Wanted: the part of a light dozer blade that scrapes the ground. The blade is 920 mm wide and 5 mm thick, and ends in a flat foot 22 mm deep that stands at 65 degrees to the ground, its lower end forward. This part is welded to the foot's front face and must reach at least 25 mm below it. It takes 1,700 N from ahead, at worst on a 100 mm length against a kerb, and wears on gravel and tarmac. Each machine takes one, and 300 machines are built a year.

Wear comes first, so I choose 450 HB plate, which laser cuts cleanly and can still be welded.

The strip is 52 mm deep: 22 lie on the foot and 30 stand below it. With the bevel on the back, the land's rear corner is the lowest point, 3 mm ahead of the foot's front face. It lies 30 × 0.906 − 3 × 0.423 = 25.9 mm straight below the lower end of that face; a 50 mm strip would reach only 24.1. With the full push on 100 mm of width, the free part bends with 1,700 × 0.906 × 30 = 46 N m. At 4 mm thick that is 46,000/267 = 172 MPa, a small part of what this steel stands, so strength asks for no more thickness. A thicker strip would wear down more slowly, but each further millimetre adds 0.38 kg at the nose, and I stay at 4 mm.

The back of the lower edge is ground to a 35 degree bevel, which helps it get under packed snow. A bevel on the front would not: on a strip at 65 degrees it would stand at 65 + 35 = 100 degrees to the ground, so it would lean 10 degrees ahead and press the snow down. With the bevel on the back, the front meets the snow at 65 degrees down to the land, and the bevel clears the ground by 65 − 35 = 30 degrees. I leave a 1 mm land, as a sharp edge chips more easily on stones. The length matches the blade's 920 mm. The other edges are broken by 0.3 mm.

The model, in FreeCAD:

```python
"""Dozer edge. X runs down the blade, Z points ahead."""

from math import radians, tan
import FreeCAD as App
import Part
from FreeCAD import Vector

PLATE_T = 4
EDGE_BREAK = 0.3  # chamfer on the edges along both faces
DOZER_W = 920
EDGE_W = 52


def cut_edges(sheet, t):
    """The square edges along the cuts of a sheet t thick, on both of its faces."""
    return [edge for edge in sheet.Edges if abs(edge.Length - t) > 0.1]


EDGE_BEVEL, EDGE_LAND = 35, 1
dressed = True

part = Part.makeBox(EDGE_W, DOZER_W, PLATE_T, Vector(0, -DOZER_W / 2, 0))
if dressed:
    part = part.makeChamfer(EDGE_BREAK, cut_edges(part, PLATE_T))
    # on the back face, so that the bevel clears the ground
    bevel = Part.makePolygon([
        Vector(EDGE_W, -DOZER_W, 0),
        Vector(EDGE_W, -DOZER_W, PLATE_T - EDGE_LAND),
        Vector(EDGE_W - (PLATE_T - EDGE_LAND) / tan(radians(EDGE_BEVEL)), -DOZER_W, 0),
        Vector(EDGE_W, -DOZER_W, 0),
    ])
    part = part.cut(Part.Face(bevel).extrude(Vector(0, 2 * DOZER_W, 0)))

result = part
Part.show(result)
```
